One of three jaws in a 63 mm hand-tightened chuck that holds pipe for welding.

- Datum: the jaw's inner tip, and the underside of the chuck's rim.
- Guide in the chuck: 8 mm wide above, up to the chuck's face at 11.5 mm; two rails narrow it to 5.6 mm from 3.5 to 8.5 mm up; 8.4 mm wide below.
- Scroll underneath: spiral of 4 mm pitch, ridge 1.9 mm wide, from 2.4 to 0.1 mm below the datum.
- This jaw follows the first by a third of a turn of the spiral. The first jaw's innermost tooth lies 4 mm from its tip.
- Tip travel: 1 to 15 mm from the chuck's axis.
- Grips 3 to 50 mm outside and 25 to 45 mm bores, and may be turned end for end.
- Radial force up to 1.4 kN; heat and spatter.
- Must not be confused with its two partners.
- 3,000 a year.

A third of the 4 mm pitch puts this jaw's first tooth at 5.33 mm, with four more behind it. The teeth are 1.9 mm thick and lens-shaped, with 12 mm arcs on both sides, so they follow the spiral whichever way round the jaw goes in. One tooth's root is about 11.5 mm²; 1.4 kN on it alone gives some 120 MPa in shear. Bending is worse: the force acts about 1.15 mm below the root, whose section modulus is 2.6 mm³, and puts some 620 MPa into it. So the jaw must be hard: at 50 HRC C45 yields above 1,000 MPa, but soft at about 370 MPa.

C45 is milled, hardened and ground. The jaw is 25 mm long and 7.94 mm wide, with a groove in each side that leaves a 5.2 mm neck between the rails and 0.03 mm of play above and below them.

The tip is bevelled on both sides, so that three jaws can close to 1 mm from the axis. Two steps, 10 and 17.5 mm from the tip, grip bores; with the jaw reversed they grip larger pipe. Their faces are curved to 12 and 18 mm. Notches 0.7 mm deep on tip and steps give bite. Two drilled dots underneath mark it as number two.

CAD program (CadQuery, mm):

```python
"""Second jaw."""

import math
import cadquery as cq

SIDES = (-1, 1)  # left, right
GUIDE_W = 8
TONGUE = (3.5, 8.5)
SCROLL_PITCH = 4
JAW_L, JAW_W, JAW_NECK, JAW_LOW, JAW_PLAY = 25, GUIDE_W - 0.06, 5.2, 0.1, 0.03
JAW_STEPS = [(10, 24.5, 12), (17.5, 20, 18), (JAW_L, 15.5, None)]  # end, height, radius of the gripping face
JAW_SHUT = 1
JAW_HEEL, JAW_EDGE = 1.4, 0.4
EDGE_START = 1.5  # a tread's chamfer begins so far from the step behind it
NOTCH_W, NOTCH_DEEP, SERRATIONS = 1, 0.7, (11.5, 14, 16.5, 19, 21.5)
STEP_NOTCHES = (0, 2.1)  # over each tread: the relief at the root, and the serration of the gripping face
DOT_D, DOT_DEEP, DOT_FIRST, DOT_PITCH = 1.2, 0.3, 1.5, 1.6  # one to three dots pair each jaw with its guide; reversed, jaws 2 and 3 change guides
TOOTH_T, TOOTH_R, TOOTH_LOW, TOOTH_FIRST, TEETH = 1.9, 12, -2, 4, 5


def drill_point(d):
    return d / 2 / math.tan(math.radians(118 / 2))


def drilled(d, depth):
    """A blind hole from z = 0 down."""
    return (
        cq.Workplane("XZ")
        .polyline([(0, 0), (d / 2, 0), (d / 2, -depth), (0, -depth - drill_point(d))])
        .close()
        .revolve(360, (0, 0, 0), (0, 1, 0))
    )


def dots(number, start=0):
    return [start + DOT_FIRST + k * DOT_PITCH for k in range(number)]


JAW_LAND = JAW_SHUT * math.tan(math.radians(60))  # half the flat on the tip: the three jaws meet on their bevels
JAW_BEVEL = (JAW_W / 2 - JAW_LAND) / math.tan(math.radians(60))
JAW_SIDE = [(0, JAW_LAND), (JAW_BEVEL, JAW_W / 2), (JAW_L - JAW_HEEL, JAW_W / 2), (JAW_L, JAW_W / 2 - 2 * JAW_HEEL)]


def jaw_teeth(number):
    """Each jaw's teeth lie a third of the pitch further out than those of the one before."""
    return [TOOTH_FIRST + SCROLL_PITCH * (k + (number - 1) / 3) for k in range(TEETH)]


def beyond_arc(x, z, r, rise):
    """All that lies outside the radius r about (x, 0), from z up."""
    w = GUIDE_W / 2
    reach = math.sqrt(r**2 - w**2)
    return (
        cq.Workplane("XY", origin=(x, 0, z))
        .moveTo(reach, -w)
        .threePointArc((r, 0), (reach, w))
        .lineTo(2 * JAW_L, w)
        .lineTo(2 * JAW_L, -w)
        .close()
        .extrude(rise)
    )


def tread_chamfer(tread, start):
    """What is taken from the rim of a tread, from x = start outward."""
    slab = cq.Workplane(obj=cq.Solid.extrudeLinear(tread, cq.Vector(0, 0, -2 * JAW_EDGE)))
    kept = slab.faces(">Z").edges().chamfer(JAW_EDGE)
    outward = cq.Workplane("XY", origin=(start, 0, tread.Center().z)).box(
        2 * JAW_L, 2 * GUIDE_W, 6 * JAW_EDGE, centered=(False, True, True)
    )
    return slab.cut(kept).intersect(outward)


number = 2

top = JAW_STEPS[0][1]
part = (
    cq.Workplane("XY", origin=(0, 0, JAW_LOW))
    .polyline([(x, -y) for x, y in JAW_SIDE] + JAW_SIDE[::-1])
    .close()
    .extrude(top - JAW_LOW)
)
for (end, _, radius), (_, tread, _) in zip(JAW_STEPS, JAW_STEPS[1:]):
    for r, low, rise in ((radius, 0, top), *[(radius - NOTCH_DEEP, z, NOTCH_W) for z in STEP_NOTCHES]):  # a step and its notches
        part = part.cut(beyond_arc(end - radius, tread + low, r, rise))
part = part.faces(">Z").edges().chamfer(JAW_EDGE)
for (end, _, _), (_, tread, _) in zip(JAW_STEPS, JAW_STEPS[1:]):
    face = part.faces("|Z").filter(lambda f: abs(f.Center().z - tread) < 0.1).val()
    part = part.cut(tread_chamfer(face, end + EDGE_START))

dot = drilled(DOT_D, DOT_DEEP).rotate((0, 0, 0), (1, 0, 0), 180)
for x in dots(number):
    part = part.cut(dot.translate((x, 0, JAW_LOW)))

for z in SERRATIONS:
    part = part.cut(
        cq.Workplane("XY", origin=(0, 0, z)).box(2 * NOTCH_DEEP, GUIDE_W, NOTCH_W, centered=(True, True, False))
    )

for side in SIDES:
    part = part.cut(
        cq.Workplane("XY", origin=(JAW_L / 2, side * (JAW_NECK + GUIDE_W) / 2, TONGUE[0] - JAW_PLAY))
        .box(JAW_L, GUIDE_W, TONGUE[1] - TONGUE[0] + 2 * JAW_PLAY, centered=(True, True, False))
    )

tooth_end = math.sqrt(TOOTH_R**2 - (JAW_W / 2) ** 2) - (TOOTH_R - TOOTH_T / 2)  # half the thickness at the jaw's sides
for x in jaw_teeth(number):
    tooth = (  # lens-shaped, so that the jaw can be reversed
        cq.Workplane("XY", origin=(x, 0, TOOTH_LOW))
        .moveTo(-tooth_end, -JAW_W / 2)
        .lineTo(tooth_end, -JAW_W / 2)
        .threePointArc((TOOTH_T / 2, 0), (tooth_end, JAW_W / 2))
        .lineTo(-tooth_end, JAW_W / 2)
        .threePointArc((-TOOTH_T / 2, 0), (-tooth_end, -JAW_W / 2))
        .close()
        .extrude(JAW_LOW - TOOTH_LOW)
    )
    part = part.union(tooth)

result = part
```
